This is the worm of a hand-turned toy drive, and it must turn a 24-tooth wheel (module 1, 20° pressure angle) at 20:1 or slower and hold it when let go, without grease. The wheel's axis is 16 mm from the shaft's. From the worm's middle, two ABS bearing faces stand 8.1 mm away on either side; each is a ring from 6.2 to 7.1 mm in diameter round a recess 0.8 mm deep. The acetal cross shaft, 4.78 mm over ribs 1.83 mm thick, brings 30 N mm. The wheel pushes back with up to 17 N along the shaft, in either direction, and that force must go to the bearing faces and not to the shaft. Slack along the shaft should stay under 0.5 mm. Production is 500,000 a year.

The wheel's pitch radius is 12 mm, which leaves 4 mm for the worm's. One start with a lead of 3.14 mm gives 24:1 and a lead angle of 7.1°. That holds above a friction of 0.125, and dry plastics should give 0.15 or more.

So that the thrust reaches the bearing faces, the worm slides on the shaft: its cross bore has 0.2 mm of clearance. At 15.9 mm long it floats by 0.3 mm. The 5.9 mm core alone would enter the 6.2 mm recesses, so the thread runs right to both ends and is cut off flat there, to land on the rings.

Nylon (PA6) rubs on ABS and acetal and not on its like, and its swelling does no harm in a loose bore. The cavity splits along the axis, and the flanks run straight across the seams to release. The bore is turned 45° to keep its thin walls, under 0.5 mm, away from the seams. It tapers from a straight middle 5 mm long, for a core from each end.

The model, in FreeCAD:

```python
"""Worm."""

import FreeCAD as App
import Part
from FreeCAD import Vector
from math import atan2, cos, pi, radians, sin, sqrt, tan

PLAY = 0.2  # the thread is drawn this far into the core and past the crest, then trimmed
AXLE_D, RIB, RIB_R = 4.78, 1.83, 0.25  # the system's axles measure 4.75 to 4.80 over ribs of 1.80 to 1.85
CLEARANCE = 0.2  # of the bore, over the axle's span and over the thickness of its ribs
MODULE, PRESSURE_ANGLE = 1, 20
WORM_D, WORM_ROOT_D, WORM_L = 9.9, 5.9, 15.9
LEAD, TURNS, CREST = pi * MODULE, 5, 0.8
ROOT_FLAT, FLANK_FLAT = 0.1, 0.02  # depth of the flats at the seams
BORE_TURN = 45  # puts the bore's thick corners under the seams
WORM_LAND, BORE_DRAFT = 5, 0.5  # straight middle of the bore, and its taper beyond

ORIGIN, Z_AXIS = Vector(0, 0, 0), Vector(0, 0, 1)


def mirrored(points):
    """Half a profile, followed by its mirror image."""
    return points + [(r, -z) for r, z in reversed(points)]


def cross(span, rib):
    """The section of a cross axle: two ribs within a circle, rounded at roots and edges."""
    radius, side = span / 2, rib / 2
    root = side + RIB_R
    # Centre of the rounding between a rib's side and its end
    y = side - RIB_R
    x = sqrt((radius - RIB_R) ** 2 - y ** 2)
    angle = atan2(y, x)
    middle = (angle + pi / 2) / 2
    p = [
        Vector(px, py, 0)
        for px, py in mirrored([
            (root, side),
            (x, side),
            (x + RIB_R * cos(middle), y + RIB_R * sin(middle)),
            (radius * cos(angle), radius * sin(angle)),
        ])
    ]
    hollow = root - RIB_R / sqrt(2)
    arm = [
        Part.LineSegment(p[0], p[1]),
        Part.Arc(p[1], p[2], p[3]),
        Part.Arc(p[3], Vector(radius, 0, 0), p[4]),
        Part.Arc(p[4], p[5], p[6]),
        Part.LineSegment(p[6], p[7]),
        Part.Arc(p[7], Vector(hollow, -hollow, 0), Vector(side, -root, 0)),
    ]
    return Part.Wire([
        curve.toShape().rotated(ORIGIN, Z_AXIS, -90 * k) for k in range(4) for curve in arm
    ])


def worm_bore():
    """A cross hole along Z that takes the axle's torque but slides along it."""
    taper = (WORM_L - WORM_LAND) * tan(radians(BORE_DRAFT))
    sections = [
        cross(AXLE_D + room, RIB + room).rotated(ORIGIN, Z_AXIS, BORE_TURN).translated(Vector(0, 0, z))
        for room, z in mirrored([(CLEARANCE + taper, WORM_L / 2), (CLEARANCE, WORM_LAND / 2)])
    ]
    return Part.makeLoft(sections, True, True)


inner, outer = WORM_ROOT_D / 2 - PLAY, WORM_D / 2 + PLAY


def tooth(foot, tip, thinning=0):
    slope = tan(radians(PRESSURE_ANGLE))
    return mirrored([(r, CREST / 2 - thinning + (WORM_D / 2 - r) * slope) for r in (foot, tip)])


points = [Vector(r, 0, z) for r, z in tooth(inner, outer)]
profile = Part.makePolygon(points + points[:1])
helix = Part.Wire(Part.makeHelix(LEAD, LEAD / 2, inner).Edges)
half_turn = helix.makePipeShell([profile], True, True)

# Across the seam the flanks run straight, to leave a split cavity; these flats run out without a step
points = [Vector(-WORM_D, r, LEAD / 4 + z) for r, z in tooth(-outer, outer + PLAY, FLANK_FLAT)]
flats = Part.Face(Part.makePolygon(points + points[:1])).extrude(Vector(2 * WORM_D, 0, 0))
half_turn = half_turn.common(flats)

core_w = WORM_ROOT_D - 2 * ROOT_FLAT
worm = Part.makeCylinder(WORM_ROOT_D / 2, WORM_L + LEAD, Vector(0, 0, -(WORM_L + LEAD) / 2)).common(
    Part.makeBox(core_w, WORM_D, 2 * WORM_L, Vector(-core_w / 2, -WORM_D / 2, -WORM_L))
)
# The thread begins and ends bluntly, midway between the seams
for k in range(2 * TURNS):
    worm = worm.fuse(
        half_turn.rotated(ORIGIN, Z_AXIS, 180 * k - 90).translated(Vector(0, 0, (k - TURNS) * LEAD / 2))
    )
envelope = Part.makeCylinder(WORM_D / 2, WORM_L, Vector(0, 0, -WORM_L / 2)).rotated(ORIGIN, Z_AXIS, 90)
worm = worm.common(envelope).cut(worm_bore())

result = worm.removeSplitter()
Part.show(result)
```
